The mop roller of a cleaning robot needs its dirty water pressed out as it turns. Datum: roller axis, y rearward, z up. The pile is 40 mm in diameter and runs from x -91 to 73; the blade should bite about 1 mm into it. Water must fall into a trough that begins at y 19.8.

You have three bosses facing down at z 6, with 1.7 mm pilot holes at x -76, -16 and 36, all at y 24.4. A 5.6 mm suction tube passes down at x 49, y 26. Behind, plastic tongues start at y 28.9. The roller turns both ways. When it jams, its motor can put 25 N on the blade, spread along its length. Always wet, with grit and floor cleaner, and hands come near when the trough is off. 30,000 a year.

Constant water and grit call for stainless steel, and a flat strip is all the job needs: 304, 0.8 mm thick, 162 x 10.4 mm, stamped with its holes in one stroke. The edges are polished, since they meet pile and fingers.

Screwed under the bosses, the front edge stands at y 18.2 with its lower corner at z 5.2. That is 18.9 mm from the axis, so it bites 1.1 mm. The strip stops 1 mm short of the pile at each end. Its rear edge, at 28.6, clears the tongues by 0.3 mm. A notch open to the rear, 6.4 mm wide, lets the tube through.

The longest free end is the 36 mm beyond the last screw. In a jam it carries 0.154 N/mm, so 100 N mm at the screw hole. There 7.9 mm of width is left, which makes about 120 MPa. The tip gives way by about half a millimetre.

CAD program (CadQuery, mm):

```python
"""Scraper. x and y are the brief's; the strip's underside is drawn on z = 0, and sits at z 5.2 over the roller's axis."""

import cadquery as cq

SMALL = dict(d=2.2, head=4.2, head_h=1.8, boss=4.8, pilot=1.7, clear=2.5)  # ST2.2 thread former
SUMP = (49, 26)
SCRAPER_SCREWS = [(-76, 24.4), (-16, 24.4), (36, 24.4)]
SCRAPER = (-90, 72, 18.2, 28.6)
SCRAPER_T = 0.8

x0, x1, y0, y1 = SCRAPER

scraper = (
    cq.Workplane("XY", origin=(x0, y0, 0))
    .box(x1 - x0, y1 - y0, SCRAPER_T, centered=False)
    .edges("|Z")
    .fillet(1)
    .faces(">Z")
    .workplane(origin=(0, 0, 0))
    .pushPoints(SCRAPER_SCREWS)
    .hole(SMALL["clear"])
    .faces(">Z")
    .workplane(origin=(0, 0, 0))
    .center(SUMP[0], SUMP[1] + 6 / 2)
    .slot2D(6 + 2 * 3.2, 2 * 3.2, 90)
    .cutThruAll()
)

result = scraper
```
